In a lawn robot's driven wheel, this piece passes the torque from a steel axle to a plastic hub.

Measured along the axle from the end of the spacer sleeve (z = 0):
- Axle: 11.9 mm, with two flats 9 mm apart, up to a shoulder at z 19; M8 thread beyond it
- Spacer sleeve: bears at z 0, 12 bore, 15.9 outside
- Washer 24 mm across under an M8 lock nut: bears at z 20
- Hub: glass-filled polypropylene boss, 27 mm outside, from z 2.5 to 20; its hole can take any shape

Requirements:
- 7 N m with the wheel held fast, in both directions
- No more than 15 MPa on the plastic
- The nut's clamping force must not pass through the plastic
- Wet grass and fertiliser, no rust
- 40,000 a year

The flats alone would press on plastic with about 36 MPa at 7 N m, so the torque needs a larger shape. A hexagon 18 mm across flats brings it down to about 10 MPa and leaves 3 mm of metal over the round bore, and 2.4 mm at the tip of the lead-in. Its corners have a 1 mm radius to spare the plastic.

The piece is exactly 20 mm long. Sleeve, insert and washer therefore form a solid metal column under the nut. The boss is 17.5 mm long. If the insert were just as long behind its flange, a boss moulded only 0.1 mm longer would have to be squeezed to about 30 MPa before the washer reached the metal. The flange is therefore 2.2 thick and not 2.5, which leaves 17.8 behind it. Pressed up against the flange, the boss ends at z 19.7, 0.3 short of the washer, so each of the two lengths may be 0.15 out. A flange 24 across and 2.2 thick stops the insert when it is pressed into the hub, and with the washer keeps the hub from sliding off.

A hexagon outside and a double-flat bore inside would take several cuts from bar. Pressed and sintered stainless powder gives both at once at 40,000 a year, and every face lies along the press. The bore has 0.1 mm of play on the round and 0.06 on the flats. A short lead-in starts the hexagon in its hole.

The part in CadQuery (millimetres):

```python
"""Hub insert. Takes the axle's flats and the nut's clamp off the plastic. Its flange lies on z = 0, against the sleeve, and its hexagon points down: the washer's z 20 in the brief is z = -20 here"""

import math
import cadquery as cq

HUB_Z = 12
HUB_FLOOR = 32
INSERT_HEX = 18
INSERT_FLANGE = (24, 2.2)  # diameter and thickness; leaves 17.8 behind it, so that the hub's boss of 17.5 ends short of the washer
AXLE_D = 11.9
AXLE_FLATS = 9


def polar(r, angle, about=(0, 0)):
    return about[0] + r * math.cos(math.radians(angle)), about[1] + r * math.sin(math.radians(angle))


def hexagon(flats, grow=0):
    """The hexagon with its corners rounded, moved outward by grow."""
    corners = [polar((flats + 2 * grow) / math.sqrt(3), 60 * k) for k in range(6)]
    return cq.Sketch().polygon(corners + corners[:1]).vertices().fillet(1 + grow).reset()


def double_flat(d, flats, z0, z1):
    flat_sides = cq.Workplane("XY", origin=(0, 0, z0)).rect(2 * d, flats).extrude(z1 - z0)
    return cq.Workplane("XY", origin=(0, 0, z0)).circle(d / 2).extrude(z1 - z0).intersect(flat_sides)


(d, thick), length = INSERT_FLANGE, HUB_FLOOR - HUB_Z

lead_in = (
    cq.Workplane("XY", origin=(0, 0, -length))
    .placeSketch(
        hexagon(INSERT_HEX, -0.6),
        hexagon(INSERT_HEX, -0.2).moved(cq.Location(cq.Vector(0, 0, 0.7))),
    )
    .loft(ruled=True)
)
shank = (
    cq.Workplane("XY", origin=(0, 0, 0.7 - length))
    .placeSketch(hexagon(INSERT_HEX))
    .extrude(length - 0.7 - thick)
)
# the bore for the axle's flats
bore = double_flat(AXLE_D + 0.1, AXLE_FLATS + 0.06, -50, 50)

hub_insert = (
    cq.Workplane("XY")
    .circle(d / 2)
    .extrude(-thick)
    .union(shank)
    .union(lead_in)
    .cut(bore)
)

result = hub_insert
```
